A thigh cuff hangs on a ball stud that slides along a channel. Design the carriage between them as two equal halves, closed round the ball. Datum: the ball's centre, x up the channel, y toward the thigh, z across.

- Stud: ball 8 mm, neck 4 mm, leaving toward +y. It swings ±14° along the channel and ±30° across it.
- Channel: 13.6 mm wide inside, floor at y = -5.2. Its lips lie from y = 2.3 to 3.8 and leave a 9.8 mm mouth.
- Upper stop: a 2 mm cross pin, centred 90 mm above the ball's lowest position, at y = -2.5. The travel is 80 mm.
- Lower stop: two sprung hooks, bevelled underneath, with top faces at x = -4 and fronts at y = 0.6, more than 4.9 mm from the middle plane. The carriage must push past them from below.

The cuff pulls or pushes with up to 64 N, in sweat and dust. Each product takes four halves: 8,000 a year.

Acetal slides dry on anodised aluminium and moulds accurately, so no liner is needed. The joint runs through the ball's centre, which lets one mould make both halves.

The pair is 13.2 mm wide and has 0.2 mm play a side. Its length is 18 mm, because the upper pin allows 9 mm above the ball for the full travel. Raised shoulders 8 mm long bear under the lips. Between the rounded lips and the chamfered edges about 1 mm of width bears on each side, so at 64 N they carry 64/(2 × 8 × 1) = 4 MPa.

The shoulders end 4 mm from the ball's centre in 1.5 mm ledges, which rest on the hooks. Beyond them the ends ramp down to lead the hooks' bevels on. Both ends are alike, so the carriage cannot go in upside down.

The socket has 4.1 mm radius, and its slot flares by 15° a side for the neck. Two 2 mm holes, 6.5 mm either side of the ball, take spring pins that hold the halves together.

The model, in build123d:

```python
"""Shoe half. Two are pinned together round the cuff's ball and run in the track. About the ball's centre: x along the track, y toward the thigh, z from the joint"""

import math
from build123d import *

SIDES = (1, -1)
CUFF_TILT = 14
LEAD_IN = 0.3
COLLAR_END = (29.4, 30.5, 6)
FOOT_BACK = COLLAR_END[1] / 2 + 2
TRACK = (16, 11, 1)
TRACK_MOUTH = 9.8
TRACK_FLOOR = 2
TRACK_WALL = 1.2
TRACK_LIP = 1.5
SHOE_PLAY = 0.2
SHOE_LENGTH = 18
SHOE_FLOOR = 5
SHOE_W, SHOE_CROWN = TRACK[0] - 2 * (TRACK_WALL + SHOE_PLAY), TRACK_MOUTH - 2 * SHOE_PLAY
SHOE_LEDGE, SHOE_LEAD = 4, (3.5, 0.4)  # the ledge that the latch catches, from the middle; the ramp that leads to it
SHOE_PIN = (2, 12)
SHOE_PINS = [(s * 6.5, -2.3) for s in SIDES]
BALL_D, BALL_AT = 8, (FOOT_BACK + TRACK_FLOOR + SHOE_PLAY + SHOE_FLOOR, -16.5)
STUD_NECK = 4
LATCH_CATCH = 1.5
TRACK_BACK = FOOT_BACK + TRACK[1]
SHOE_SHOULDER = TRACK_BACK - TRACK_LIP - SHOE_PLAY


def turned(profile, mode=Mode.ADD):
    with BuildSketch(Plane.XZ) as half:
        Polygon(*[(d / 2, z) for d, z in profile], align=None)
    return revolve(half.sketch, Axis.Z, mode=mode)


def post(d, z0, z1, draft=0, at=((0, 0),), on=Plane.XY, mode=Mode.ADD):
    """Round bosses or holes, d across at z0; a positive draft narrows them toward z1."""
    far = d - 2 * abs(z1 - z0) * math.tan(math.radians(draft))
    shape = turned([(0, z0), (d, z0), (far, z1), (0, z1)], Mode.PRIVATE)
    add([on.location * Pos(*spot) * shape for spot in at], mode=mode)


HOOK_Y = SHOE_SHOULDER - LATCH_CATCH


def ball_seat(mode=Mode.SUBTRACT):
    """The ball's socket in a half of the shoe, and the flared slot in which the stud's neck swings."""
    flare = [(STUD_NECK / 2 + SHOE_PLAY + y * math.tan(math.radians(CUFF_TILT + 1)), y) for y in (1.5, 6)]
    with BuildSketch() as slot:
        Polygon(*flare, *[(-x, y) for x, y in flare[::-1]], align=None)
    extrude(slot.sketch, SHOE_CROWN / 2, taper=3, mode=mode)
    Sphere(BALL_D / 2 + 0.1, rotation=(0, 0, 90), mode=mode)


end, (ramp, drop) = SHOE_LENGTH / 2, SHOE_LEAD
crown, shoulder, land = (y - BALL_AT[0] for y in (TRACK_BACK, SHOE_SHOULDER, HOOK_Y))
nose = [(end - 1, -SHOE_FLOOR), (end, 1 - SHOE_FLOOR), (end, land - drop)]
with BuildPart() as shoe:
    for edge, width in (([(end - ramp, land), (SHOE_LEDGE, land), (SHOE_LEDGE, shoulder)], SHOE_W), ([(end - ramp, crown)], SHOE_CROWN)):
        with BuildSketch():
            Polygon(*nose, *edge, *[(-x, y) for x, y in (nose + edge)[::-1]], align=None)
        extrude(amount=width / 2, taper=0.5)
    chamfer(shoe.edges().group_by(Axis.Z)[-1], LEAD_IN)
    ball_seat()
    post(SHOE_PIN[0], 0, SHOE_W / 2, at=SHOE_PINS, mode=Mode.SUBTRACT)

result = shoe.part
```
